- Carries a small servo motor in a robot's forearm and lets its toothed belt be tightened.
- Datum: the motor's axis in its middle position, on the machined ledge that the plate lies on.
- Motor: 40 mm square flange, 30 mm pilot standing 2.5 mm proud, two M4 screws diagonally on a 46 mm circle. It hangs below the plate, through a window 48 mm long and 62 mm wide.
- The ledge has four M4 threads on 60 × 26 mm, the 60 along the belt. At each end of the window it is at least 12 mm wide.
- The pulley begins 12.6 mm above the ledge. The belt's two strands leave it 14 mm to either side of the axis, and run 14.5 mm above the ledge.
- A second motor of this kind hangs from the opposite ledge, with its axis 60 mm further along the belt's direction. Its tail, 40 mm wide, comes up through the next window to 12 mm above this ledge, and it too shifts by ±1.5 mm.
- The belt pulls along the 60 mm direction, with up to 67 N of driving force on top of its tension. The motor must shift by ±1.5 mm.
- 600 a year, in two places.

The plate has to bridge a 48 mm window and slide along the belt. I make it 72 mm long, which covers the 12 mm of ledge at each end, and 46 mm wide. It can't be much longer: the end of a 76 mm plate would lie 2 mm from the second motor's tail, and the two can close by 3 mm, so with one belt taut and the other slack they would collide by 1 mm. 72 mm leaves 1 mm of air there and 2.25 mm of steel beyond the slots.

Steel S235, 4 mm thick, gives the motor's M4 screws almost six turns of thread, so no nuts are needed behind the flange. Aluminium of that thickness would hold so short a thread less well. Plate and M4 heads together stand 8 mm high, 4.6 mm below the pulley.

Four slots, 4.5 mm wide with 3 mm between their end centres, give the ±1.5 mm. The motor goes in at the slack end, takes its belt, is drawn back and clamped. Two of the four screws then lie right under the belt's strands, so they need a ball-ended key, leaned about 20° inward to pass between the strands. The 30.2 mm hole centres the pilot.

Everything but the two threads is a flat outline, so a laser cuts plate, hole and slots in one go. Zinc plating keeps rust out of the slots.

CAD program (OpenSCAD, mm):

```openscad
// Motor plate.

$fn = 96;

CLEARANCE = 4.5;  // M4
MOTOR_PLATE = [72, 46];  // its end stays 1 clear of the second motor's tail when the two close by 3
MOTOR_PLATE_T = 4;
MOTOR_PLATE_SCREWS = [60, 26];
BELT_TAKE_UP = 3;
CORNER = 4;

// The wrist motor's flange
PILOT = 30;
SCREW_CIRCLE = 46;
SCREW = 4;

eps = 0.01;

module rounded_rectangle(size, r) {
    offset(r = r) offset(delta = -r) square(size, center = true);
}

module slot(centres, d) {
    hull()
        for (x = [-1, 1])
            translate([x * centres / 2, 0]) circle(d = d);
}

module motor_plate() {
    difference() {
        linear_extrude(MOTOR_PLATE_T)
            difference() {
                rounded_rectangle(MOTOR_PLATE, CORNER);
                circle(r = PILOT / 2 + 0.1);
                for (x = [-1, 1], y = [-1, 1])
                    translate([x * MOTOR_PLATE_SCREWS[0] / 2, y * MOTOR_PLATE_SCREWS[1] / 2])
                        slot(BELT_TAKE_UP, CLEARANCE);
            }

        // tapped holes for the motor's screws
        for (a = [45, 225])
            rotate([0, 0, a])
                translate([SCREW_CIRCLE / 2, 0, -eps])
                    cylinder(d = SCREW, h = MOTOR_PLATE_T + 2 * eps);
    }
}

motor_plate();
```
